- Protects an optical encoder on the outside of an ankle joint from knocks, dust and clothing.
- Encoder: round, 33 mm across, 14.5 mm high, standing on a flat strut. Datum: its axis at the strut's face; x rearward, y up.
- Two M2.5 × 20 cap screws, heads 4.5 mm across, hold encoder and cover together. They pass through the encoder at x = ±14 and thread into the 4 mm strut.
- A flat bundle of five thin wires, about 5 mm wide, leaves the encoder's side 4 mm above the strut, at 115° from rearward toward up.
- Everything, screw heads included, stays within 22 mm of the strut's face.
- No load but knocks from a treadmill's rail or a door frame. 25 a year.

A plain cap does this, printed in PA12: tough in a thin wall, and without a mould that 25 a year would never repay.

The cap should clamp the encoder rather than stand on the strut. Its roof therefore rests on the encoder's top at 14.5 mm, and its rim stops 0.3 mm short of the strut. Print tolerance can't then leave the encoder loose.

The bore is 33.6 mm, giving 0.3 mm all round, with a 1.5 mm wall and a 1.8 mm roof. The top is at 16.3 mm, and the 2.5 mm screw heads bring it to 18.8, inside the 22 allowed. From the cap's top a 20 mm screw reaches 3.7 mm into the 4 mm strut.

The top edge is rounded by 1.5 mm so that it slides off whatever hits it, and the screw heads still land on the flat. A notch 6 mm wide and open at the rim lets the wires out at 115°, so the cap goes on after they're connected.

The model, in OpenSCAD:

```openscad
// Encoder cover.

$fn = 96;

ENCODER_SCREWS = [[-14, 0], [14, 0]];
ENCODER_D = 33;
ENCODER_H = 14.5;
ENCODER_WALL = 1.5;
ENCODER_EXIT = 115;
CLEAR = 2.9;  // M2.5 screws

inside = ENCODER_D / 2 + 0.3;
base = 0.3;
round_r = 1.5;
eps = 0.1;

// Cylinder standing on z = 0 with its top edge rounded
module rounded_cylinder(r, h, fillet_r) {
    steps = 24;
    rotate_extrude()
        polygon(concat(
            [[0, 0], [r, 0]],
            [for (i = [0 : steps])
                let (a = 90 * i / steps)
                [r - fillet_r + fillet_r * cos(a),
                 h - fillet_r + fillet_r * sin(a)]],
            [[0, h]]
        ));
}

module cover() {
    difference() {
        translate([0, 0, base])
            rounded_cylinder(inside + ENCODER_WALL, ENCODER_H + ENCODER_WALL, round_r);

        cylinder(r = inside, h = ENCODER_H);

        for (p = ENCODER_SCREWS)
            translate(p)
                cylinder(d = CLEAR, h = base + ENCODER_H + ENCODER_WALL + eps);

        // the lead's way out
        rotate([0, 0, ENCODER_EXIT])
            translate([inside - 8 / 2, -6 / 2, 0])
                cube([8, 6, 8]);
    }
}

cover();
```
